- A lift chain's fixed end hangs on an M16 stud through a deck. This part passes the chain's pull from a disc on the stud up to the deck.
- Datum: the deck's underside, with a 17.5 mm hole for the stud.
- The disc below has a 17 mm hole and is drawn up by the stud.
- Round the part stands a spring: 28 mm bore, 55 mm free, 21 mm solid, 12 N/mm. When the chain goes slack it pushes the disc 8 mm further down, and must still give 100 N there.
- Pull: 7.8 kN per chain, or 15.5 kN if one chain holds everything.
- Indoors, lightly oiled.
- Quantity: 120 a year.

This is a strut in compression that also sets how far the spring is squeezed. The spring allows a length between 21 mm solid and 38.7 mm, beyond which it gives less than 100 N after the 8 mm drop. At 35 mm it still gives (55 - 43) x 12 = 144 N.

A tube of 25 x 4 mm slips over the M16 stud with 1 mm to spare and leaves 1.5 mm all round inside the spring, so neither rubs. Its 264 mm² carries 15.5 kN at 59 MPa, well within mild steel. The ring that bears on the deck round the hole is almost as large.

It is sawn from tube with square ends and zinc-plated. Nothing has to be turned.

The part in FreeCAD (millimetres):

```python
"""Anchor sleeve. It stands inside the slack spring, and takes the chain's pull from the disc to the anchor deck.

The origin lies on top of the disc, with +z up; the deck's underside is at z = 35.
"""

import FreeCAD as App
import Part
from FreeCAD import Vector

ANCHOR_SLEEVE = (25, 4, 35)

outside, wall, length = ANCHOR_SLEEVE
sleeve = Part.makeCylinder(outside / 2, length)
sleeve = sleeve.cut(Part.makeCylinder(outside / 2 - wall, length + 2, Vector(0, 0, -1)))

result = sleeve
Part.show(result)
```
